- Closes the open side of a cast box in which a belt drive runs at up to 1,680 rpm. Fingers must stay out, and opening it must take a tool.
- Datum: axis of the large pulley, u toward the motor, v across; the box is symmetrical in v.
- Corners of the box's flat rim (u, v): (291, 55), (279, 67), (104, 67), (78, 80), (-58, 80), (-80, 58), and mirrored. They are rounded by 3 mm.
- The rim is about 6 mm wide. Thicker places, 12 mm across, can take threads at (-72, ±49), (123, ±59) and (283, ±49).
- The nearest turning parts are 1.5 mm below the rim, at u = 0 and u = 226.
- Workshop air, occasional knocks and leaning hands. 400 a year.

The rim is flat and carries the cover all round, so a flat sheet does the job with no bends. DC01, 2 mm thick, is stiff enough for the small gap below. A hand that leans with 300 N on the middle of the 160 mm wide end bends it by about 0.18 × 300 × 160² / (206,000 × 8) = 0.8 mm, against the 1.5 mm that is free.

The outline follows the box, set in by 0.5 mm. Small errors in the casting then don't leave a sheet edge standing out. The corners have the same 3 mm radius.

Six M5 screws go through 5.5 mm holes over the thick places in the rim. They are spread along both long sides and hold the sheet down everywhere, and they need a key.

Laser cutting gives outline and holes in one pass without tooling. The outer edge on the visible side is broken by 0.3 mm for the hand, and paint keeps rust off.

The model, in FreeCAD:

```python
"""Belt cover."""

import FreeCAD as App
import Part
from FreeCAD import Vector

CLEARANCE = {5: 5.5, 6: 6.6, 8: 9}
BREAK = 0.3
EDGE_R = 3
BOX_HALF, BOX_CORNER, BOX_NECK, ARM_HALF, ARM_END, ARM_CORNER = 80, 22, (78, 104), 67, 291, 12
LID_SCREWS = [(u, s * v) for u, v in ((-72, 49), (123, 59), (283, 49)) for s in (1, -1)]
LID_T, LID_INSET = 2, 0.5


def box_outline(inset=0):
    """The belt box seen along the shafts, about the large pulley's axis."""
    upper = [(ARM_END, ARM_HALF - ARM_CORNER), (ARM_END - ARM_CORNER, ARM_HALF), (BOX_NECK[1], ARM_HALF), (BOX_NECK[0], BOX_HALF),
             (BOX_CORNER - BOX_HALF, BOX_HALF), (-BOX_HALF, BOX_HALF - BOX_CORNER)]
    points = [Vector(u, v, 0) for u, v in upper + [(u, -v) for u, v in reversed(upper)]]
    face = Part.Face(Part.makePolygon(points + points[:1]))
    if inset:
        face = face.makeOffset2D(-inset, join=2)
    return face


cover = box_outline(LID_INSET).extrude(Vector(0, 0, LID_T))
corners = [e for e in cover.Edges if e.BoundBox.ZLength > LID_T / 2]
cover = cover.makeFillet(EDGE_R, corners)
rim = [e for e in cover.Edges if e.CenterOfMass.z > LID_T - 0.01]
cover = cover.makeChamfer(BREAK, rim)
for u, v in LID_SCREWS:
    cover = cover.cut(Part.makeCylinder(CLEARANCE[5] / 2, LID_T + 2, Vector(u, v, -1)))

result = cover
Part.show(result)
```
